This part closes the rear of an electric slide, holds the screw's thrust bearings and carries the motor unit. Measure from the screw's axis and the base's rear end face; the motor is behind.

- Base: channel 35 wide, floor 22 below the axis; M4 threads at ±21 across, ±5.5 up.
- Bearing pair: 22 outside, 14 long, front face 4 ahead. An M24 × 1 ring, 8 long, clamps the outer rings with a plain nose, 21.6 across; its thread starts 4 behind them. The shaft's 11 mm collar lies in front.
- Motor unit: face 18 behind, bore 32 × 8.5 deep, 3 mm pin hole 19 above the axis. Its M4 set screw comes from below, 21 behind; a shaft hub's set screw is reached from the side there.
- Urethane stop ring: 18 × 9, from 8.5 to 17.5 ahead.
- Cover strip: underside 14 above; M2.5 screws at ±11.5, 3 ahead.
- In a crash, screw heads at ±3.5, 16 below, come to 5.9 ahead. The cap that they hold, its top 10.5 below, comes to 8.8 ahead and its wiper plate to 7.3, both under the stop ring's seat.

Thrust is 190 N, a crash 850 N. 1,000 a year.

Screw and motor must share an axis, so I mill the housing from 6061 plate and cut bearing seat, M24 thread and spigot in one set-up. It is then anodised.

The 22 mm seat ends at a shoulder 4 mm ahead of the base's end. A relief, 18.5 mm across and 0.5 deep, lets only the outer ring bear, and the 12 mm bore beyond clears the collar. The spigot is 31.96 mm across and 8 long, with a 3.7 mm wall round its 24.5 mm bore. A shallow seat takes the motor's set screw, and a 3.4 mm side hole lets a key reach the hub.

A 34.96 mm wide nose enters the channel by 6 mm and carries the strip's threads. The stop ring is pressed past a 17.4 mm lip and swells into a 17.8 mm groove. A pocket 1.5 deep in the nose receives the screw heads, which would otherwise strike it in a crash. Four counterbored M4 holes fix the 52 × 44 × 18 body.

The model, in CadQuery:

```python
"""Bearing housing. About the screw's axis; z = 0 bears on the base's end, and the nose lies in the channel."""

import cadquery as cq

OVERTRAVEL = 2
AXIS_Y = 28
LEAD_IN = 0.3  # chamfer at the mouths of holes
PILOT_CHAMFER = 0.5
PILOT_PLAY = 0.04  # comes off every spigot and nose
CHANNEL_W, FLOOR_T = 35, 6
STRIP_Y = 42
STRIP_SCREW_X, STRIP_ZS = 11.5, (3, 236)  # the first is in this nose, the second at the strip's far end
BALL_Y = 12
BLOCK_AT = 19.5
CAP_SCREW_X = 3.5
HEAD_ROOM_W, HEAD_ROOM_DEEP = 6, 1.5  # in the nose, for the screw heads that reach it in a crash
THRUST_D = 22
THRUST_W = 7
THRUST_SEAT = 4  # where the pair bears on the housing's shoulder
THRUST_END = THRUST_SEAT - 2 * THRUST_W
RETAINER_THREAD = 24
RETAINER_PITCH = 1
RETAINER_L = 8
THREAD_MOUTH, THREAD_END = THRUST_END - RETAINER_L - 1, THRUST_END - 2
BUMPER_L = 9
BUMPER_LIP_D, BUMPER_GROOVE_D, BUMPER_GROOVE_W, BUMPER_BOSS_D, BUMPER_BOSS_END = 17.4, 17.8, 1.5, 20.5, 11  # it swells into a groove behind a lip
REAR_BUMPER_AT = BLOCK_AT - OVERTRAVEL - BUMPER_L
HOUSING_L, HOUSING_W, HOUSING_H, CORNER_R = 18, 52, 44, 3
REBATE_W, REBATE_H = 1.5, 3.5  # along the housing's lower edges
NOSE_L, NOSE_TOP, NOSE_W = 6, STRIP_Y - AXIS_Y, CHANNEL_W - PILOT_PLAY
SPIGOT_D, SPIGOT_L, SPIGOT_BORE = 32, 8, 24.5
SHOULDER_BORE, SHOULDER_RELIEF_D, SHOULDER_RELIEF = 12, 18.5, 0.5
HOUSING_SCREW_X, HOUSING_SCREW_Y, CLOCK_PIN_Y = 21, 5.5, 19
FIXING_SEAT_D, FIXING_SEAT_DEEP, KEY_HOLE_D = 4.2, 1.5, 3.4
FLANGE_T = 6
FIXING_Z = -HOUSING_L - FLANGE_T / 2
PITCH = {2.5: 0.45, 3: 0.5, 4: 0.7, 5: 0.8, 6: 1}
CLEARANCE = {2.5: 2.9, 3: 3.4, 4: 4.5, 5: 5.5, 6: 6.6}
COUNTERBORE = {3: 6, 4: 7.5, 5: 9.5, 6: 11}
BOTH = (-1, 1)

HOUSING_SCREWS = [(i * HOUSING_SCREW_X, j * HOUSING_SCREW_Y) for i in BOTH for j in BOTH]
HOUSING_SCREW, HOUSING_HEAD_DEEP = 4, 6.5
PIN_D, PIN_DEEP = 3, 6
PIN_TIGHT = 0.02
PIN_SPARE = 1  # drilled so much further than it is reamed
STRIP_TAP, STRIP_TAP_DEEP = 2.5, 5
STRIP_TAPS = [(i * STRIP_SCREW_X, 0) for i in BOTH]

spigot_end = -HOUSING_L - SPIGOT_L
nose_bottom = FLOOR_T - AXIS_Y

body = (
    cq.Workplane("XY")
    .rect(HOUSING_W, HOUSING_H)
    .extrude(-HOUSING_L)
    .edges("|Z and >Y")
    .fillet(CORNER_R)
    .pushPoints([(side * HOUSING_W / 2, -HOUSING_H / 2) for side in BOTH])
    .rect(2 * REBATE_W, 2 * REBATE_H)
    .cutBlind(-HOUSING_L)
)

nose = (
    cq.Workplane("XY")
    .center(0, (nose_bottom + NOSE_TOP) / 2)
    .rect(NOSE_W, NOSE_TOP - nose_bottom)
    .extrude(NOSE_L)
    .edges("|Z")
    .fillet(CORNER_R)
    .faces(">Z")
    .edges()
    .chamfer(PILOT_CHAMFER)
)

spigot = (
    cq.Workplane("XY", origin=(0, 0, spigot_end))
    .circle((SPIGOT_D - PILOT_PLAY) / 2)
    .extrude(SPIGOT_L)
    .faces("<Z")
    .edges()
    .chamfer(PILOT_CHAMFER)
)

boss = cq.Workplane("XY").circle(BUMPER_BOSS_D / 2).extrude(BUMPER_BOSS_END)

# The half section of the bore, from (diameter, z) points
bore_profile = [
    (0, spigot_end),
    (SPIGOT_BORE + 2 * LEAD_IN, spigot_end),
    (SPIGOT_BORE, spigot_end + LEAD_IN),
    (SPIGOT_BORE, THREAD_MOUTH),
    (RETAINER_THREAD, THREAD_MOUTH),
    (RETAINER_THREAD, THREAD_END),
    (RETAINER_THREAD - RETAINER_PITCH, THREAD_END),
    (RETAINER_THREAD - RETAINER_PITCH, THRUST_END),
    (THRUST_D + 2 * LEAD_IN, THRUST_END),
    (THRUST_D, THRUST_END + LEAD_IN),
    (THRUST_D, THRUST_SEAT),
    (SHOULDER_RELIEF_D, THRUST_SEAT),
    (SHOULDER_RELIEF_D, THRUST_SEAT + SHOULDER_RELIEF),
    (SHOULDER_BORE, THRUST_SEAT + SHOULDER_RELIEF),
    (SHOULDER_BORE, REAR_BUMPER_AT),
    (BUMPER_GROOVE_D, REAR_BUMPER_AT),
    (BUMPER_GROOVE_D, REAR_BUMPER_AT + BUMPER_GROOVE_W),
    (BUMPER_LIP_D, REAR_BUMPER_AT + BUMPER_GROOVE_W),
    (BUMPER_LIP_D, BUMPER_BOSS_END - LEAD_IN),
    (BUMPER_LIP_D + 2 * LEAD_IN, BUMPER_BOSS_END),
    (0, BUMPER_BOSS_END),
]
bore = cq.Workplane("XZ").polyline([(d / 2, z) for d, z in bore_profile]).close().revolve()

# The pocket in the nose into which the screw heads dip in a crash
head_room = (
    cq.Workplane("XY", origin=(0, BALL_Y - AXIS_Y, NOSE_L))
    .slot2D(2 * CAP_SCREW_X + HEAD_ROOM_W, HEAD_ROOM_W)
    .extrude(-HEAD_ROOM_DEEP)
)

housing = body.union(nose).union(spigot).union(boss).cut(bore).cut(head_room)

# Housing screws and clocking pin, from the flange's back
head_d = COUNTERBORE[HOUSING_SCREW]
pin_d = PIN_D - PIN_TIGHT
housing = (
    housing.copyWorkplane(cq.Workplane("back", origin=(0, 0, -HOUSING_L)))
    .pushPoints(HOUSING_SCREWS)
    .cskHole(head_d, head_d + 2 * LEAD_IN, 90, depth=HOUSING_HEAD_DEEP)
    .pushPoints(HOUSING_SCREWS)
    .hole(CLEARANCE[HOUSING_SCREW], HOUSING_L)
    .pushPoints([(0, CLOCK_PIN_Y)])
    .cskHole(pin_d, pin_d + 2 * LEAD_IN, 90, depth=PIN_DEEP)
    .pushPoints([(0, CLOCK_PIN_Y)])
    .hole(PIN_D - 0.2, PIN_DEEP + PIN_SPARE)
)

# Taps for the strip, from the nose's top
housing = (
    housing.copyWorkplane(cq.Workplane("top", origin=(0, NOSE_TOP, STRIP_ZS[0])))
    .pushPoints(STRIP_TAPS)
    .cskHole(STRIP_TAP, STRIP_TAP + 2 * LEAD_IN, 90, depth=STRIP_TAP_DEEP)
    .pushPoints(STRIP_TAPS)
    .hole(STRIP_TAP - PITCH[STRIP_TAP], STRIP_TAP_DEEP + 3 * PITCH[STRIP_TAP])
)

# The fixing screw's seat, and the way for a key to the hub's set screw
housing = (
    housing.copyWorkplane(cq.Workplane("bottom", origin=(0, -SPIGOT_D / 2, FIXING_Z)))
    .pushPoints([(0, 0)])
    .hole(FIXING_SEAT_D, FIXING_SEAT_DEEP)
    .copyWorkplane(cq.Workplane("left", origin=(-SPIGOT_D / 2, 0, FIXING_Z)))
    .pushPoints([(0, 0)])
    .hole(KEY_HOLE_D, SPIGOT_D / 2)
)

result = housing
```
